Two parallel rails under a drone carry its camera gimbal, and crews clamp accessories to them. Distances run rearward from the front hanger's screw.

- Accessory clamps fit a 12 mm round.
- Two hangers hold each rail from above, in 12.1 mm bores 18 mm long. A vertical M4 screw passes through each, at 0 and 254.6 mm.
- Saddles 10 mm wide draw the rail against the gimbal's plate at 72.3 and 182.3 mm. Each pulls down with 30 N at worst.
- Corner blocks, 14 mm long with 12.1 mm bores, are bonded on at the ends, centred at -42.7 and 273.3 mm.
- The rail should sag less than 0.5 mm, or the camera's aim suffers.
- Make 300 a year, as light as is sensible.

The clamps settle the outside: a 12 mm round. I make it a 6061 tube with a 1 mm wall. Between the saddles the bending is 30 N × 72.3 mm = 2.2 N m, and with a section modulus of 88 mm³ that is 25 MPa. The saddles sink by 0.34 mm and the middle by 0.43 mm, just inside the limit.

The tube is 330 mm long, so its ends lie flush with the corner blocks. Two 4.5 mm holes for the M4 screws are drilled straight through in a jig, 49.7 mm from the front end and 254.6 mm apart. They sit at the supports, where bending is least, so they cost little strength. The saddles need no holes. The cut edges are brushed, and the tube is anodised against scratches from the clamps.

The part in CadQuery (millimetres):

```python
"""Rail. z runs rearward from its front end, which lies 49.7 mm ahead of the front hanger's screw; y points up. POST_Y and RAIL_ENDS are measured from midway between the hangers."""

import math
import cadquery as cq

LOCK_R = 147
POST_Y = LOCK_R * math.sin(math.radians(60))
RAIL_D = 12
RAIL_ENDS = (-177, 153)
CLEAR = {2: 2.4, 2.5: 2.9, 3: 3.4, 4: 4.5}


def tube(d, wall, length):
    """Plain tube along z."""
    return cq.Workplane("XY").circle(d / 2).circle(d / 2 - wall).extrude(length)


screw_holes = (
    cq.Workplane("XZ")
    .pushPoints([(0, y - RAIL_ENDS[0]) for y in (-POST_Y, POST_Y)])
    .circle(CLEAR[4] / 2)
    .extrude(RAIL_D, both=True)
)

result = tube(RAIL_D, 1, RAIL_ENDS[1] - RAIL_ENDS[0]).cut(screw_holes)
```
